On the outside of a robot's wrist a lock nut and the end of the pivot pin stand in the open. They need a cover against carton dust and snagged sleeves.

All heights are from the flat steel ring on which the cover sits.

- Nut: 32 mm across, up to 7.5 mm high.
- Pin end: 20 mm across, up to 9 mm high.
- Behind the 2 mm ring, the wrist has three M3 threads, 8 mm deep, on a 40 mm circle. The same screws must clamp the ring.
- The boss behind is 52 mm across; stay within it.
- No load but knocks. The outside should be smooth, with no screw heads standing out.
- 300 a year.

The screws' circle of 40 mm and the nut's 32 mm leave little between them, and that sets the shape. The room inside is 33 mm across, which clears the nut by 0.5 mm all round and leaves 1.8 mm of metal beside the 3.4 mm screw holes. It is 10.5 mm deep, 1.5 mm more than the pin needs.

Outside, the cap is 48 mm across and 12 mm high, with a 1.5 mm roof. The thick rim carries the screws over its full height, so they press the steel ring flat against the boss. M3 × 20 countersunk screws lie flush and reach 6 mm into the wrist.

For a round cup at 300 a year, turning from 6061 bar needs no tooling. The holes are drilled and countersunk in a jig, and the cap is painted.

The model, in build123d:

```python
"""Wrist cap. Covers the lock nut."""

import math
from dataclasses import dataclass
from build123d import *

DRILL_POINT = 140
COUNTERSINK = 1.66  # depth for an M3 countersunk head
PITCH = {2.5: 0.45, 3: 0.5, 4: 0.7, 5: 0.8, 6: 1, 8: 1.25, 10: 1.5, 12: 1.75, 14: 2}
CLEAR = {2.5: 2.9, 3: 3.4, 4: 4.5, 5: 5.5, 6: 6.6, 8: 9, 10: 11, 14: 15.5, 16: 18}
UP = (0, 0, 1)


@dataclass(frozen=True)
class Holes:
    """Like holes. at: their mouths; out: the way these face; how: drilled, tapped, reamed, sunk (flat floor) or bored (a seat)."""

    at: list
    out: tuple
    d: float
    depth: float
    how: str = "drilled"
    through: bool = False
    lead: float = 0
    fine: float = 0

    @property
    def pitch(self):
        return self.fine or PITCH[self.d]

    @property
    def drill(self):
        return round(self.d - (self.pitch if self.how == "tapped" else 0.2 if self.how == "reamed" else 0), 2)

    @property
    def drill_depth(self):
        """Of the drill's full diameter."""
        return self.depth + (0 if self.through else 3 * self.pitch if self.how == "tapped" else 2 if self.how == "reamed" else 0)

    def places(self, lift=0):
        return [Plane(Vector(p) + Vector(self.out) * lift, z_dir=self.out).location for p in self.at]

    def threads(self):
        return [{"male": False, "d": self.d, "pitch": self.pitch, "from": list(p), "to": list(Vector(p) - Vector(self.out) * self.depth)} for p in self.at]


def broken(points):
    """A polygon's corners; one given as (x, y, size) is chamfered."""
    out = []
    for before, p, after in zip([points[-1], *points], points, [*points[1:], points[0]]):
        if len(p) == 2:
            out.append(p)
        else:
            out += [tuple(p[i] + p[2] * (q[i] - p[i]) / math.dist(p[:2], q[:2]) for i in (0, 1)) for q in (before, after)]
    return out


def outline(plane, points):
    """A polygon on the plane; a corner given as (x, y, radius) is rounded."""
    clockwise = sum((b[0] - a[0]) * (b[1] + a[1]) for a, b in zip(points, [*points[1:], points[0]])) > 0
    with BuildSketch(plane) as sketch:
        Polygon(*[p[:2] for p in points[:: -1 if clockwise else 1]], align=None)
        for p in points:
            if len(p) == 3:
                fillet(sketch.vertices().sort_by_distance(p[:2])[0], p[2])
    return sketch.sketch


def half_section(points):
    """The half section (r, z) of a turned piece, with its chamfers."""
    return outline(Plane.XZ, broken(points))


def polar(radius, angle, centre=(0, 0)):
    return centre[0] + radius * math.cos(math.radians(angle)), centre[1] + radius * math.sin(math.radians(angle))


def ring(diameter, count, start=0, centre=(0, 0)):
    return [polar(diameter / 2, start + 360 * k / count, centre) for k in range(count)]


def at_z(z, points):
    return [(x, y, z) for x, y in points]


def cut(*groups):
    """Takes the holes out of the piece that is being built."""
    for h in groups:
        r, tip = h.d / 2, h.drill / 2
        mouth = [(0, 0), (r + h.lead, 0), (r, -h.lead)] if h.lead else [(0, 0), (r, 0)]
        if h.through or h.how in ("sunk", "bored"):
            floor = [(r, -h.depth), (0, -h.depth)]
        else:
            floor = [(r, -h.depth), *([(tip, -h.depth), (tip, -h.drill_depth)] if tip < r else []), (0, -h.drill_depth - tip / math.tan(math.radians(DRILL_POINT / 2)))]
        cutter = Solid.revolve(half_section(mouth + floor).face(), 360, Axis.Z)
        with Locations(*h.places()):
            add(cutter, mode=Mode.SUBTRACT)


def turned(points, *holes):
    """A piece revolved about Z from its half section, with its holes."""
    with BuildPart() as piece:
        revolve(half_section(points), axis=Axis.Z)
        cut(*holes)
    return piece.part


PIVOT_NUT = (20, 32, 6, 26)
PIVOT_CAP, PIVOT_SCREWS = (48, 4), ring(40, 3, 90)
FAR_CAP_T = 12
FAR_CAP_HOLES = Holes(at_z(FAR_CAP_T, PIVOT_SCREWS), UP, CLEAR[3], FAR_CAP_T, through=True, lead=COUNTERSINK)


def far_cap_section():
    room = PIVOT_NUT[1] / 2 + 0.5
    return [(0, FAR_CAP_T - 1.5), (room, FAR_CAP_T - 1.5), (room, 0, 0.3), (PIVOT_CAP[0] / 2, 0), (PIVOT_CAP[0] / 2, FAR_CAP_T, 0.3), (0, FAR_CAP_T)]


result = turned(far_cap_section(), FAR_CAP_HOLES)
```
